A robot's torso is a box: two upright plates, front and rear, joined by blocks at waist, shoulders and neck. Design the rear plate. Positions are x from the centre line and z above the hip axis, in mm.

- Waist block: M6 at x = ±20 and ±56, z = 195.5.
- Shoulder blocks, each side: M5 at (169.7, 440.2), (136.7, 497.3), (145.5, 426.2), (112.5, 483.3).
- Neck block: M5 at x = ±45, z = 530.
- Computer on the inside: M4 at x = ±35, z = 256 and 332.
- Rear covers, held by M4 screws from behind: x = ±46 at z = 218 and 357; x = ±34 at z = 412 and 478.
- A driver must reach M4 screws in the front plate at x = ±24, z = 218 and 357, and x = ±56, z = 392 and 478.
- Two 50 mm fans blow in from the front at x = ±84, z = 280. The covers are shut behind; the air leaves by grilles in their sides, between the two plates.
- Leads from a stop button and two release buttons on the rear cover pass through this plate at x = 0, z = 490 and x = ±15, z = 500.
- Each shoulder puts up to 60 N m and 1.3 kN into this plate, both in its plane.
- Covers leave ±122 up to z = 350 and ±195 at z = 435.

100 a year.

Everything here lies in one plane, so the plate is laser-cut from 5 mm 6061-T6 sheet without a bend. The laser cuts outline, windows and plain holes, and a drill jig adds the threads.

The shoulders load the plate in its own plane, where it is stiff. Four M5 screws stand about 36 mm from their middle, so 60 N m puts 60,000 / (4 × 36) = 420 N on each, and 1.3 kN another 330 N. The 5 mm come from the cover screws: an M4 gets seven turns of thread, and no nuts are needed behind.

The outline follows the blocks. It is 140 mm wide at waist and neck, 228 mm between them and 364 mm at the shoulders, and stays inside the covers.

Two 44 mm holes stand opposite the fans and let their air through to the back of plate and computer; it returns round the plate's edges to the side grilles. Eight 12 mm holes let a driver through to the front plate's screws, so the front covers show none. There are two more windows: 52 by 92 mm behind the computer and 44 by 40 mm under the neck, for the buttons' leads.

CAD program (FreeCAD, mm):

```python
"""Rear frame plate."""

import math
import FreeCAD as App
import Part
from FreeCAD import Vector

WAIST = 190  # from the hip axis up to the waist's output
SHOULDER_X, SHOULDER_Z, SHOULDER_TILT = 216, 505, 30
CLEAR = {2: 2.4, 2.5: 2.9, 3: 3.4, 4: 4.5, 5: 5.5, 6: 6.6, 8: 9, 10: 11}
PILOT = 1.5  # depth of the pilot on a joint's output
SIDES = (1, -1)


def grid(x, y, z=0):
    """The corners of a rectangle of holes, x by y."""
    return [Vector(a * x / 2, b * y / 2, z) for a in SIDES for b in SIDES]


def point(frame, *at):
    return frame.multVec(Vector(*at))


def outline(points):
    """A face through (u, v, corner radius)."""
    corners = [Vector(u, v, 0) for u, v, r in points]
    arcs = []
    for i, p in enumerate(corners):
        r = points[i][2]
        back = (corners[i - 1] - p).normalize()
        ahead = (corners[(i + 1) % len(corners)] - p).normalize()
        half = back.getAngle(ahead) / 2
        run = r / math.tan(half)
        middle = p + (back + ahead).normalize() * (r / math.sin(half) - r)
        arcs.append((p + back * run, middle, p + ahead * run))
    edges = []
    for i, arc in enumerate(arcs):
        edges.append(Part.Arc(*arc).toShape())
        edges.append(Part.LineSegment(arc[2], arcs[(i + 1) % len(arcs)][0]).toShape())
    return Part.Face(Part.Wire(edges))


def rounded_rectangle(x, y, width, height, r):
    """A face centred on (x, y)."""
    w, h = width / 2, height / 2
    return outline([(x - w, y - h, r), (x + w, y - h, r), (x + w, y + h, r), (x - w, y + h, r)])


def holes(bores):
    """What drills and taps take away."""
    return [Part.makeCylinder(d / 2, FRAME_T + 1, Vector(x, z, -0.5)) for x, z, d in bores]


SHOULDER_NECK = 62  # from the arm's second axis back to the end of its first link


def roll_frame(z):
    """The output face of a roll joint whose driven link begins at z."""
    return App.Placement(Vector(0, 0, z + PILOT), App.Rotation())


FRAME_T = 5
WAIST_PLATE, NECK_PLATE, NECK_Z = (140, 14), (140, 14), 537  # width and thickness
FRAME_OUTLINE = [(70, WAIST - 1, 4), (114, 235, 10), (114, 372, 20), (182, 436, 6), (139, 510, 6), (70, NECK_Z, 4)]
FRONT_SCREWS = {"abdomen": [(s * 24, z) for s in SIDES for z in (218, 357)], "chest": [(s * 56, z) for s in SIDES for z in (392, 478)]}  # x, z
REAR_SCREWS = {"abdomen": [(s * 46, z) for s in SIDES for z in (218, 357)], "chest": [(s * 34, z) for s in SIDES for z in (412, 478)]}
FANS, FAN = [(s * 84, 280) for s in SIDES], (50, 10)
COMPUTER_Z = 294
COMPUTER_HOLES = (70, 76)


def shoulder_frame(side):
    """The arm's first axis along Z, with the origin where its second axis crosses it."""
    return App.Placement(Vector(side * SHOULDER_X, 0, SHOULDER_Z), App.Rotation(Vector(0, 1, 0), side * (90 - SHOULDER_TILT)))


WAIST_PLATE_POINTS = [(x, WAIST_PLATE[1] / 2 - PILOT) for x in (-56, -20, 20, 56)]
SHOULDER_BLOCK_POINTS = [(x, z) for x in (-33, 33) for z in (-12, -40)]
NECK_PLATE_POINTS = [(x, -NECK_PLATE[1] / 2) for x in (-45, 45)]


def frame_screws():
    """x, z and size of the screws through either frame plate."""
    shoulders = [point(shoulder_frame(s) * roll_frame(-SHOULDER_NECK), x, 0, z) for s in SIDES for x, z in SHOULDER_BLOCK_POINTS]
    return [*[(x, WAIST + z, 6) for x, z in WAIST_PLATE_POINTS], *[(p.x, p.z, 5) for p in shoulders], *[(x, NECK_Z + z, 5) for x, z in NECK_PLATE_POINTS]]


def frame_plate_holes():
    """In the flat plate, whose Y is the height."""
    fronts, rears = [p for group in FRONT_SCREWS.values() for p in group], [p for group in REAR_SCREWS.values() for p in group]
    plain = [(x, z, CLEAR[d]) for x, z, d in frame_screws()] + [(x, z, 12) for x, z in fronts]
    tapped = [(x, z, 4) for x, z in rears]
    plain += [(p.x, COMPUTER_Z + p.y, CLEAR[4]) for p in grid(*COMPUTER_HOLES)]
    return plain + tapped


plate = outline([*FRAME_OUTLINE, *[(-x, z, r) for x, z, r in FRAME_OUTLINE[::-1]]]).extrude(Vector(0, 0, FRAME_T))
windows = [rounded_rectangle(0, 497, 44, 40, 10), rounded_rectangle(0, COMPUTER_Z - 8, 52, 92, 10)]
tools = [window.extrude(Vector(0, 0, FRAME_T)) for window in windows]
tools += holes([(x, z, FAN[0] - 6) for x, z in FANS])
tools += holes(frame_plate_holes())

result = plate.cut(tools)
Part.show(result)
```
